Upper half of a clamp holding a surgical instrument on a robot arm. Origin where shaft (X, toward the arm) and handle (Y) cross, Z up.

- Shaft Ø17 ±0.25 to X 0, its rear end at X 10; Ø16 tail behind. Handle Ø18.5 ±0.25.
- The lower half's top is at Z −0.15; leave 0.3 between the halves.
- Hinge axis X 17.5, Z 0. Lower half's eyes: Y −31 to −26 on a Ø5 × 12 shoulder screw with M4 end, a 0.5 wave washer each side; Y 18.25 to 20.75 on a Ø7.03 pin, pressed into you.
- Two M4 wing screws, Ø3.1 waist, at X −17, Y −28.5 and 19.5. They lift 4.9 and must stay with you.
- Open 65°, clear of the tail, stopping on the lower half's Ø23.5 round about Y.
- Cover a hand knob's flutes, Y −38.5 to −46.5.

Load: 22 N up at X −347. Washed; ten a year.

The shaft levers on its rear end and pushes the nose up. A nose at X −75 gives 22 × 357 / 85 = 92 N; a shorter one would see more. At the front of the lugs that bends a Ø22 half-round with a 2.5 mm wall to 92 × 54.5 / 108 mm³ = 46 MPa. 6061-T6 yields at 240, so I mill it from that and hard anodise it.

The shaft's channel touches a nominal shaft with the halves 0.3 mm apart. The handle's channel is 0.3 mm deeper, so an oversize handle can't prise the hinges. The cross arm runs on to Y −49 to hide the flutes.

Each lug has a tapped ledge 1.4 mm thick over a Ø4.3 bore. The stud is screwed through it, and its waist then runs free.

Heels under the two near knuckles land on the lower half at 65°. A rounded notch behind the handle clears the tail.

CAD program (build123d, mm):

```python
"""Cover."""

import math
from build123d import *

PLAY = 0.3  # on the diameter of seats for printed pieces
RUN = 0.1
THREAD_D = 4
SHAFT_D = 17
HANDLE_D = 18.5
TROUGH_D = 22
COVER_NOSE = 75
CROSS_D = 23.5
CROSS_FAR = 32.5
COVER_NEAR = -49
GAP = 0.3  # the halves pinch the shaft; their lugs then meet, and take what more the wing screws give
HANDLE_ROOM = 0.3  # over and under the handle, which is only keyed, so that a print at its largest doesn't prise the hinges apart
NOTCH_D, NOTCH_X, NOTCH_END_R = 20, 5, 6  # lets the cover swing over the tail
NEAR_Y, FAR_Y = -28.5, 19.5  # each side has a wing screw and a hinge in line
LUG_FRONT, LUG_H, LUG_HOLE_X = -20.5, 5.1, -17
LUG_W = 7
BRACE_H = 2.5  # ties the far lug to the trough's side, so that the thin wall between them isn't twisted
KEEPER_T, KEEPER_BORE_D = 1.4, 4.3  # the wing screw is screwed through a tapped ledge in the cover's lug, and is then captive
HINGE_X, COVER_SWING = 17.5, 65  # open this far, the cover lets the instrument in and out
EYE_D = 11
PIN_D = 7
NECK_TOP, NECK_TOP_R, NECK_FOOT_R = 5, 3, 1
EYE_GAP = 0.6  # less than the washers' gap: while the hollow pin is pressed in, the far knuckle butts on the ring, which an anvil backs
NEAR_EYE_W, KNUCKLE_W, RING_W = 5, 5.2, 2.5
HEEL_R, HEEL_REACH, HEEL_W, HEEL_ROOT_R = 2, 7.5, 4.2, 1  # under both near knuckles; their tips meet the cradle's cross arm on an arm of 7
HINGE_D = 5
WASHER_GAP = 0.7
LUG_TOP = GAP / 2 + LUG_H
LUG_HOLES = [(LUG_HOLE_X, NEAR_Y), (LUG_HOLE_X, FAR_Y)]
INNER_KNUCKLE_Y = NEAR_Y + NEAR_EYE_W / 2 + WASHER_GAP
OUTER_KNUCKLE_Y = NEAR_Y - NEAR_EYE_W / 2 - WASHER_GAP - KNUCKLE_W
FAR_KNUCKLE_Y = FAR_Y + RING_W / 2 + EYE_GAP
HEEL_MEETS = math.degrees(math.acos((HINGE_X**2 + HEEL_REACH**2 - (CROSS_D / 2 + HEEL_R) ** 2) / (2 * HINGE_X * HEEL_REACH)))
HEEL_ANGLE = 180 + COVER_SWING + HEEL_MEETS


def polar(r, angle):
    return r * math.cos(math.radians(angle)), r * math.sin(math.radians(angle))


def across(y):
    """The plane across the tool at y: sketches have the tool's X and Z, and grow toward -Y."""
    return Plane.XZ.offset(-y)


def rod(plane, d, length, at=(0, 0), lead_in=0):
    """A round bar, or the room of a hole, from a plane along its normal."""
    with BuildPart() as bar:
        with BuildSketch(plane):
            with Locations(at):
                Circle(d / 2)
        extrude(amount=length)
        if lead_in:
            chamfer(bar.edges().filter_by(GeomType.CIRCLE), lead_in)
    return bar.part


def clamp_half(side, nose, rear, near):
    """The cross-shaped half shell with its two lugs, before the channels are cut. side: 1 above, -1 below."""
    with BuildPart() as half:
        add(rod(Plane.YZ.offset(-nose), TROUGH_D, nose + rear))
        add(rod(across(CROSS_FAR), CROSS_D, CROSS_FAR - near))
        split(bisect_by=Plane.XY.offset(side * GAP / 2), keep=Keep.TOP if side > 0 else Keep.BOTTOM)
        with BuildSketch(Plane.XY.offset(side * GAP / 2)):
            with Locations((LUG_FRONT, NEAR_Y), (LUG_FRONT, FAR_Y)):
                Rectangle(-LUG_FRONT, LUG_W, align=(Align.MIN, Align.CENTER))
        extrude(amount=side * LUG_H)
        with BuildSketch(Plane.XY.offset(side * GAP / 2)):
            Rectangle(-LUG_FRONT, FAR_Y, align=(Align.MAX, Align.MIN))
        extrude(amount=side * BRACE_H)
    return half.part


def knuckle(y, width):
    """A knuckle of the cover from y to y + width, on its neck."""
    with BuildPart() as part:
        with BuildSketch(across(y)) as side:
            Circle(CROSS_D / 2)
            with Locations((0, GAP / 2)):
                Rectangle(CROSS_D, CROSS_D, align=(Align.MIN, Align.MIN), mode=Mode.INTERSECT)
                Rectangle(HINGE_X, NECK_TOP - GAP / 2, align=(Align.MIN, Align.MIN))
            with Locations((HINGE_X, 0)):
                Circle(EYE_D / 2)
            fillet(side.vertices().sort_by_distance((CROSS_D / 2, NECK_TOP, 0))[0], NECK_TOP_R)
            fillet(side.vertices().sort_by_distance((CROSS_D / 2, GAP / 2, 0))[0], NECK_FOOT_R)
        extrude(amount=-width)
    return part.part


def heel(y):
    """A heel from y to y + HEEL_W. Its front flank stands back, so that only its round tip meets the cradle."""
    tip = Vector(polar(HEEL_REACH, HEEL_ANGLE))
    rear = HEEL_ANGLE + math.degrees(math.acos((EYE_D / 2 - HEEL_R) / HEEL_REACH))
    with BuildPart() as part:
        with BuildSketch(across(y).shift_origin((HINGE_X, y, 0))) as side:
            Circle(EYE_D / 2)
            Polygon((tip.X - HEEL_R, 0), (tip.X - HEEL_R, tip.Y), tip + Vector(polar(HEEL_R, rear)), polar(EYE_D / 2, rear), align=None)
            with Locations(tip):
                Circle(HEEL_R)
            fillet(side.vertices().sort_by_distance((tip.X - HEEL_R, -EYE_D / 2, 0))[0], HEEL_ROOT_R)
        extrude(amount=-HEEL_W)
    return part.part


def channel(side, plane, d, length, room=0):
    """A seat for a bar of diameter d, with play at its sides and so much room at its crown."""
    return rod(plane, d + PLAY, length, at=(0, side * (room - PLAY / 2)))


def notch():
    """The room over the tail; it runs out, rounded, into the handle's channel."""
    with BuildPart() as room:
        add(rod(Plane.YZ.offset(NOTCH_X - NOTCH_END_R), NOTCH_D, CROSS_D))
        fillet(room.edges().sort_by(Axis.X)[0], NOTCH_END_R)
    return room.part


with BuildPart() as cover:
    add(clamp_half(1, COVER_NOSE, 0, COVER_NEAR))
    add(knuckle(OUTER_KNUCKLE_Y, KNUCKLE_W))
    add(knuckle(INNER_KNUCKLE_Y, KNUCKLE_W))
    add(heel(OUTER_KNUCKLE_Y))
    add(heel(INNER_KNUCKLE_Y + KNUCKLE_W - HEEL_W))
    add(knuckle(FAR_KNUCKLE_Y, KNUCKLE_W))
    for y, d in ((OUTER_KNUCKLE_Y, HINGE_D + RUN), (INNER_KNUCKLE_Y, THREAD_D), (FAR_KNUCKLE_Y, PIN_D)):
        add(rod(across(y), d, -KNUCKLE_W, at=(HINGE_X, 0)), mode=Mode.SUBTRACT)
    add(channel(1, Plane.YZ, SHAFT_D, -COVER_NOSE), mode=Mode.SUBTRACT)
    add(channel(1, across(CROSS_FAR), HANDLE_D, CROSS_FAR - COVER_NEAR, HANDLE_ROOM), mode=Mode.SUBTRACT)
    add(notch(), mode=Mode.SUBTRACT)
    # Each wing screw's thread rises into a counterbore under its lug
    for at in LUG_HOLES:
        add(rod(Plane.XY, THREAD_D, LUG_TOP, at=at), mode=Mode.SUBTRACT)
        add(rod(Plane.XY, KEEPER_BORE_D, LUG_TOP - KEEPER_T, at=at), mode=Mode.SUBTRACT)

result = cover.part
```
